Two identical plates, one turned round to face the other, anchor the rear end of a jack's pump lever to its base. With the lower pin as datum, the upper pivot is 65 mm away; both are 6 mm thick. At the bottom the pair straddles an iron lug, up to 9 mm wide, whose top is 9.5 mm above the pin. At the top both plates together must fit between lever ears only 7 mm apart. Pumping pulls the pair with up to 3,180 N, and they rock between 3° and 8° from upright. The lever's tail strikes their rear edge at the end of each up stroke. They work outdoors, and 100,000 are needed a year.

The pair has to be wide apart below and narrow above, so each plate is cranked sideways by 5 mm. From 3 mm strip, the two lie flat together at the top, 6 mm in the 7 mm gap, and leave 10 mm for the lug at the bottom. The crank starts 9.7 mm above the pin, just over the lug's top.

The crank also sets the material. Each plate carries 1,590 N. Taken fully at one bend, the 5 mm offset gives 1,590 x 5 / 20.25 = 393 MPa, plus 39 MPa of pull. Mild steel would yield, so the plates are C45, hardened and tempered after forming.

They are 13.5 mm wide, which leaves 3.65 mm beside each 6.2 mm hole. At 100,000 a year a progressive die pierces, trims and bends them; the holes sit clear of the bends. One shape serves both sides.

The part in FreeCAD (millimetres):

```python
"""Link plate. Origin at the lower pin; the upper end lies on x = 0 against the other plate."""

from math import cos, hypot, radians, sin, tan
import FreeCAD as App
import Part
from FreeCAD import Vector

PUMP_FLOOR = 21
BARREL_L = 45.5
BARREL_AF = 17
BARREL_WASHER = (14, 18, 1.5)  # DIN 7603 A
BARREL_Z = PUMP_FLOOR + BARREL_WASHER[2]
PIN_HOLE = 6.2
EAR_DROP = 9
LEVER_ARM = 21
SOCKET_TILT = 12
LINK_Y, LINK_Z, LINK_W, LINK_T, LINK_FOOT = 24.5, 18.5, 13.5, 3, 8.5
CRANK, CRANK_ANGLE, CRANK_Z, CRANK_R = 5, 22, 11, 5
PIN_Z = BARREL_Z + BARREL_L + EAR_DROP / cos(radians(SOCKET_TILT)) + BARREL_AF / 2 * tan(radians(SOCKET_TILT))
RIVET_Y, RIVET_Z = LEVER_ARM * cos(radians(SOCKET_TILT)), PIN_Z + LEVER_ARM * sin(radians(SOCKET_TILT))
LINK_L = hypot(LINK_Y - RIVET_Y, RIVET_Z - LINK_Z)

run, middle = CRANK / tan(radians(CRANK_ANGLE)), LINK_T / 2
shift = middle * tan(radians(CRANK_ANGLE / 2))

# Bend corners (x, z) on the inside and outside of the sheet
inner = [(CRANK, CRANK_Z - shift), (LINK_T, CRANK_Z + run + shift)]
outer = [(CRANK + LINK_T, CRANK_Z + shift), (0, CRANK_Z + run - shift)]


def edges_at(shape, points):
    """Edges whose midpoints lie at the given points."""
    return [e for e in shape.Edges if any(e.CenterOfMass.distanceToPoint(p) < 1e-4 for p in points)]


def bend_edges(shape, corners):
    return edges_at(shape, [Vector(x, 0, z) for x, z in corners])


side = LINK_W / 2
top = LINK_L + LINK_W / 2

profile = [
    (CRANK, -LINK_FOOT),
    inner[0],
    outer[1],
    (0, top),
    (LINK_T, top),
    inner[1],
    outer[0],
    (CRANK + LINK_T, -LINK_FOOT),
]
points = [Vector(x, -side, z) for x, z in profile]
plate = Part.Face(Part.makePolygon(points + points[:1])).extrude(Vector(0, LINK_W, 0))

plate = plate.makeFillet(CRANK_R, bend_edges(plate, inner))
plate = plate.makeFillet(CRANK_R + LINK_T, bend_edges(plate, outer))

top_corners = [Vector(middle, y, top) for y in (-side, side)]
foot_corners = [Vector(CRANK + middle, y, -LINK_FOOT) for y in (-side, side)]
plate = plate.makeFillet(LINK_W / 2 - 0.5, edges_at(plate, top_corners))
plate = plate.makeFillet(3, edges_at(plate, foot_corners))

for z in (0, LINK_L):
    plate = plate.cut(Part.makeCylinder(PIN_HOLE / 2, LINK_W, Vector(-1, 0, z), Vector(1, 0, 0)))

result = plate
Part.show(result)
```
